A rack unit 400 mm deep needs a removable top that closes it electrically as well as mechanically, with nothing above 44.45 mm from the underside. Measured from the middle of the connector edge at the underside (x across, y deep, z up), it goes between tray sides whose inner faces are at x ±219 and whose tops are at z 44, over modules that reach z 42.4 and side flanges that reach z 39.3, but at most z 20 at y 354–388; M3 threads wait under it at z 43, at x −191/−10/191, y 7 and at x −40/89, y 220/310/391, while one screw through each tray side, at y 372, z 36, needs a thread in the cover. Sprung contact strips, 4 wide and 1 high when free, lie along the top of both tray sides, on a bulkhead (z 42.8) and over each module and must be pressed down; 3,000 covers are made a year.

I fold the cover from 1 mm galvanised steel, punched on the turret and powder coated outside. The inside, the lips and the countersinks stay bare zinc, because the contact strips and the screws that earth the cover must touch metal.

It is 437.6 wide, which leaves 0.2 mm at each side: enough to drop in, and small enough to flatten the strips. Its lips are 4 mm deep over all. They end at z 40, 0.7 above the side flanges, and give the strips a face to press on. The underside at z 43 leaves 0.6 over the modules, so the 1 mm strips there are pressed too.

Nine countersinks on top take M3 chassis screws with small heads, 4.7 across, which lie flush, since hardly any height is left. A standard M3 countersunk head, 5.5 across, would stand 0.4 proud. Near the bay end, a tab 14 wide and 13 deep on each side carries a tapped collar for the side screw, which the 4 mm lip is too shallow to hold.

The model, in CadQuery:

```python
"""Cover."""

import cadquery as cq

W, D, H = 440, 400, 44
T, R = 1, 1  # sheet and inner bend radius
SEAM = 0.2  # play of what goes inside the tray's sides and under the cover
INSIDE = W / 2 - T - SEAM  # outer faces of the flanges that go between the tray's sides
FLANGE_SCREW = 7
SIDE_Z = (7, 36)  # two rows of holes in each side
CSK_D, CSK_HOLE, COLLAR_H = 4.7, 3.5, 1.1
PANEL_SCREW_X = (-191, -10, 191)
REAR_SCREW_Y = 372
LIP, TAB_W, TAB_H = 4, 14, 13  # cover's lips and their screw tabs
MODULE_W = 126
MODULE_D = 208
STOP_Y = D - MODULE_D
BAY_PLAY, RIB_H = 0.3, 1.4
BAY_PITCH = T + MODULE_W + 2 * BAY_PLAY + RIB_H
GUIDE_X = [-176 + BAY_PITCH * i for i in range(3)]
GUIDE_SCREW_Y = (28, 118, 199)

COVER_SCREWS = ([(x, FLANGE_SCREW) for x in PANEL_SCREW_X]
                + [(x + FLANGE_SCREW, STOP_Y + y) for x in GUIDE_X[1:] for y in GUIDE_SCREW_Y])


def channel(y, width, leg, length, t=T, r=R):
    """A folded U, open downward. Its web's outside lies at H and runs along Y from y; width is taken over the legs."""
    outer = (
        cq.Workplane("XY")
        .box(width, length, leg, centered=(True, False, False))
        .edges("|Y and >Z").fillet(r + t)
    )
    inner = (
        cq.Workplane("XY")
        .box(width - 2 * t, length, leg - t, centered=(True, False, False))
        .edges("|Y and >Z").fillet(r)
    )
    return outer.cut(inner).translate((0, y, H - leg))


def collars(body, y, z, d=3):
    # Tapped collars, drawn inward from the sheet's outside; their rounded roots are left sharp
    collar = (
        cq.Workplane("YZ", origin=(-INSIDE, y, z))
        .circle((d + T) / 2)
        .extrude(T + COLLAR_H)
    )
    holes = cq.Workplane("YZ", origin=(0, y, z)).circle(d / 2).extrude(W / 2, both=True)
    return body.union(collar).union(collar.mirror("YZ")).cut(holes)


cover = channel(0, 2 * INSIDE, LIP, D).union(
    channel(REAR_SCREW_Y - TAB_W / 2, 2 * INSIDE, TAB_H, TAB_W)
)
cover = (
    cover.copyWorkplane(cq.Workplane("XY", origin=(0, 0, H)))
    .pushPoints(COVER_SCREWS)
    .cskHole(CSK_HOLE, CSK_D, 90)
)
cover = collars(cover, REAR_SCREW_Y, SIDE_Z[1])

result = cover
```
